A plastic cap closes the cast housing of a robot joint, 150 mm across, in a cleanroom. Both rims lie parallel on a plane that slants 14° from square to the joint's axis; seen along that axis, their common land runs from 72.5 to 75 mm radius, and the cap's bead overhangs it to 76.2 mm. Four M3 screws pull the cap down onto fixed posts, which leave a gap of 1.35 mm between the rims. Design the seal for this gap: it must keep out dust and splashes to IP54, stay with the cap when a fitter opens the joint, and be made 12,000 times a year.

Only four small screws close a rim almost half a metre long, so the seal must yield easily. I choose closed-cell EPDM foam, self-adhesive on the cap's side. A 2 mm sheet squeezed to 1.35 mm gives up about a third of its height, which takes up unevenness in a cast and a moulded rim. The posts set the gap, so nobody can crush the foam by overtightening.

A round housing cut at 14° has an elliptical rim. The gasket is therefore an ellipse, longer by 1/cos 14°: 155.4 x 150.8 mm outside. Seen along the axis it runs from 72.2 to 75.4 mm radius. That covers the common land with 0.3 mm over on the inside and 0.4 mm on the outside, still under the bead.

The shape is flat with one outline and one opening, so a steel-rule die cuts it from sheet in one stroke.

The model, in build123d:

```python
"""Large gasket."""

from dataclasses import dataclass
from functools import cache
from math import cos, pi, radians, tan
from build123d import *

UPPER_OFFSET = 176  # axis 1 to the upper tube


@dataclass(frozen=True)
class Coupling:
    name: str
    d: float  # outside of the socket
    bore: float
    band: float  # width of the band, and length of the spigot
    screw: float
    screw_l: float
    screws: int
    ring: float  # wall of the spigot

    @property
    def seat(self):
        return self.d - 2 * BAND_SEAT


LARGE_COUPLING = Coupling("Large", d=148, bore=138, band=14, screw=5, screw_l=12, screws=12, ring=9)
BAND_SEAT = 1
COLLAR, RUN_GAP = 1.5, 0.5  # bright rim of the output flange, and its gap to the housing


@dataclass(frozen=True)
class Shafting:  # what sits on the motor shaft
    name: str
    bore: float
    journal: float
    bearing: float  # outside of the two ball bearings
    seal: float
    nose_seal: tuple  # in the output flange: outside, width
    seat: float  # of the wave generator and of the brake, and the thread of the brake nut
    brake_nut: float  # across flats
    key: tuple  # DIN 6885, under the wave generator: width, length, depth in the shaft
    rotor_seat: float
    groove: float  # DIN 471
    circlip: tuple  # DIN 471: thickness, back, lug
    ring_seat: float
    ring: float  # outside of the encoder rings
    tracks: tuple  # their magnets: width of a pole, distance from the master track in to the nonius track
    pin_r: float  # axis to the brake pin
    star_root: float  # width of the star wheel's arms at its hub, and radius of their blends
    tube: float  # cable tube
    tube_bore: float
    nut: tuple  # on the cable tube: thread, pitch, across flats
    steady: float  # outside of the ball bearing that carries the tube's free end

    flats = property(lambda sh: sh.ring_seat + 0.2)  # they drive the friction washers
    reader = property(lambda sh: POLE_PAIRS * sh.tracks[0] / pi - sh.tracks[1] / 2)  # axis to the middle of a reader chip


ARM_SHAFTING = Shafting("Arm", bore=20, journal=30, bearing=42, seal=37, nose_seal=(35, 4), seat=28, brake_nut=34, key=(3, 10, 1.8), rotor_seat=33, groove=26.6,
                        circlip=(1.5, 3.2, 4.7), ring_seat=26, ring=35, tracks=(1.5, 3.6), pin_r=30, star_root=8, tube=19, tube_bore=13, nut=(17, 1, 22), steady=23)


@dataclass(frozen=True)
class Gear:  # hat-type strain wave set on a crossed roller bearing, 200 and 202 teeth
    size: int
    d: float
    length: float
    circle: float  # screws into the housing
    ring: float  # circular spline
    ring_w: float
    ring_circle: float  # screws of the output flange
    teeth_d: float
    brim: float
    screw: float
    screws: int
    screw_l: float
    out_screw_l: float
    o_rings: tuple  # bores of those in the faces of circular spline and brim
    grams: float


@dataclass(frozen=True)
class Motor:  # frameless, stacked and wound to order: under 44 V at the joint's top speed
    d: float
    stack: float
    gap_d: float
    coils: float  # end windings
    slots: int
    poles: int
    torque: float
    amps: float
    grams: float


@dataclass(frozen=True)
class Bridge:  # carries the heat of the motor's transistors from the drive board to the rear plate
    lands: tuple  # axis to the row of low and to the row of high transistors
    land_w: float
    length: float
    toe: float  # axis to the outer edge of its foot


@dataclass(frozen=True)
class Size:
    name: str
    d: float
    out: float  # origin to the neighbour's end face
    port: float  # origin to the face of the side port
    top: float  # origin to the crown of the cap
    rim: float  # height of the slanted rim over the port
    slant: float
    corner: float  # round edge of the cap
    wall: float  # at the web
    web: float
    flange: float  # plate of the output flange
    post_r: float  # circle of the cap screws
    posts: int
    mid_post: float
    top_post: float
    grommet: float  # its bore, a seventh under the bundle that it grips
    plate: float  # rear plate and drive board
    lead_angle: float  # where the motor leads come up
    brake_angle: float
    spring: float  # thickness of the brake's disc spring
    cone: float  # its free rise
    plugs: tuple  # x, y and turn of the board's sockets toward axis, port, motor and brake
    pegs: tuple  # which of these has pegs, and their holes
    coupling: Coupling
    shaft: Shafting
    gear: Gear
    motor: Motor
    bridge: Bridge = None

    # Heights along the axis, from the output up.
    end = property(lambda s: COLLAR + RUN_GAP - s.out)
    gear_face = property(lambda s: s.flange - s.out)
    shaft_end = property(lambda s: s.gear_face - s.shaft.nose_seal[1] + RUN_GAP)
    cam = property(lambda s: s.gear_face + CAM_GAP)
    cam_top = property(lambda s: s.cam + s.gear.ring_w + CAM_HUB)
    gear_seat = property(lambda s: s.gear_face + s.gear.length)
    web_top = property(lambda s: s.gear_seat + s.web)
    front_bearing = property(lambda s: s.web_top - BEARING_W)
    spring_seat = property(lambda s: s.front_bearing - PRELOAD_H)
    seal_seat = property(lambda s: s.spring_seat - SEAL_W)
    stator = property(lambda s: s.web_top + s.motor.coils + 1)
    stator_top = property(lambda s: s.stator + s.motor.stack)
    plate_seat = property(lambda s: s.stator_top + s.motor.coils + 2 * PILOT_H)
    deck = property(lambda s: s.plate_seat + PLATE_T)
    rear_bearing = property(lambda s: s.deck - PLATE_LIP - BEARING_W)
    spacer = property(lambda s: s.rear_bearing + BEARING_W)
    motor_ring = property(lambda s: s.deck + RING_AT)
    shaft_top = property(lambda s: s.motor_ring + RING_H - RING_LIP)
    steady = property(lambda s: s.shaft_top - RUN_GAP - STEADY_W)
    board = property(lambda s: s.deck + LOW_POST)
    output_ring = property(lambda s: s.board + BOARD_T + READ_GAP)
    nut = property(lambda s: s.output_ring + RING_H)
    cover = property(lambda s: s.board + BOARD_T + s.mid_post)
    cap_seat = property(lambda s: s.cover + COVER_T + s.top_post)
    rim_mid = property(lambda s: s.rim - s.d / 2 * tan(radians(s.slant)))


MEGA_FIT_PEGS = (3, 3.03, 11.4)
LARGE = Size("Large", d=150, out=81.5, port=UPPER_OFFSET - 81.5, top=88, rim=77, slant=14, corner=15, wall=5.5, web=6, flange=9,
             post_r=62, posts=4, mid_post=25, top_post=7, grommet=3.2, plate=136, lead_angle=15, brake_angle=180, spring=1.2, cone=0.85,
             plugs=((0, -40, 0), (42, -13, 90), (45, 11, -90), (-36, -18, 0)), pegs=((2, *MEGA_FIT_PEGS),), coupling=LARGE_COUPLING, shaft=ARM_SHAFTING,
             bridge=Bridge(lands=(27.5, 55.5), land_w=10, length=28, toe=60.5),
             gear=Gear(32, d=142, length=42, circle=132, ring=110, ring_w=14, ring_circle=100, teeth_d=81, brim=4, screw=5, screws=12,
                       screw_l=35, out_screw_l=30, o_rings=(86, 120), grams=2940),
             motor=Motor(d=100, stack=30, gap_d=64, coils=6, slots=24, poles=20, torque=4.2, amps=17, grams=1630))
BEARING_W = 7
PRELOAD_H = 1.5
SEAL_W = 4
PLATE_T, PILOT_H, PLATE_LIP = 4, 2, 1
STEADY_W = 4
POLE_PAIRS = 32
LOW_POST = 15
BOARD_T = 1.6
COVER_T = 1
CAM_GAP = 2
CAM_HUB = 2
RING_AT, RING_H, RING_LIP, READ_GAP = 9.5, 4.25, 1.75, 1.25  # encoder rings, and their distance from the board: 0.3 of air over the readers
GASKET_T = 2


@cache
def make_gasket(s):
    with BuildPart() as gasket:
        with BuildSketch():
            for r, mode in ((s.d / 2 + 0.4, Mode.ADD), (s.d / 2 - 2.8, Mode.SUBTRACT)):
                Ellipse(r / cos(radians(s.slant)), r, mode=mode)
        extrude(amount=GASKET_T)
    return gasket.part


result = make_gasket(LARGE)
```
